A drone's cross tube, 22 mm outside with a 1 mm wall, is weakened near its middle by two openings in its rear wall, each 22 mm long and 11 mm high, centred 20 mm to either side. This part has to restore its strength there against 13 N·m of twist, while motor leads still pass through both openings and signal leads through a 7.5 mm hole at the front of the middle. It sits between two frames whose inner faces are 42 mm from the middle, a 2 mm dowel comes in from above at the middle, and 100 are needed a year.

Each opening removes a sixth of the tube's circumference. The plain answer is more wall around the same place, so this is a second tube over the first: 6061, 25.4 mm outside with a 1.6 mm wall. That is a stock inch size, and its 22.2 mm bore leaves 0.1 mm all round for adhesive.

Away from the openings, the two tubes together carry 13 N·m at under 7 MPa of shear, against 20 for the inner tube alone. The stress at a slot's edge is several times higher and is still to be tested.

The sleeve is 83 mm long, which fills the space between the frames with 0.5 mm to spare at each end. It reaches 10.5 mm past each slot, so the bond has length to take over the load. Its own slots and front hole match those of the tube, and a 2.05 mm hole for the dowel lines them up while the adhesive sets.

CAD program (CadQuery, mm):

```python
"""Spar sleeve. It doubles the spar at its slots: the 13 N m of a full yaw command give 7 MPa of shear away from them, and by an untested estimate about 60 at a slot's edge."""

import cadquery as cq

POST_Y = 45
FRAME_T = 6
SPAR_SLEEVE, SPAR_SLOT, SPAR_SLOT_Y, SIGNAL_HOLE = (25.4, 1.6), (22, 11), 20, 7.5  # 1 inch tube; the leads' ways in
DOWEL_D = 2

SLEEVE_HALF = POST_Y - FRAME_T / 2 - 0.5


def spar_holes(d, wall):
    dowel = cq.Workplane("XZ", origin=(0, d / 2, 0)).circle((DOWEL_D + 0.05) / 2).extrude(wall + 1)
    signal = cq.Workplane("XY", origin=(0, 0, d / 2)).circle(SIGNAL_HOLE / 2).extrude(-(wall + 1.5))
    return dowel, signal


def slotted_tube(d, wall, half):
    """Along x, y up, z forward: the motors' leads enter by two slots in the rear wall alone."""
    slots = cq.Workplane("XY").rarray(2 * SPAR_SLOT_Y, 1, 2, 1).slot2D(*SPAR_SLOT).extrude(-d)
    return cq.Workplane("YZ").circle(d / 2).circle(d / 2 - wall).extrude(half, both=True).cut(slots)


sleeve = slotted_tube(*SPAR_SLEEVE, SLEEVE_HALF)
for hole in spar_holes(*SPAR_SLEEVE):
    sleeve = sleeve.cut(hole)

result = sleeve
```
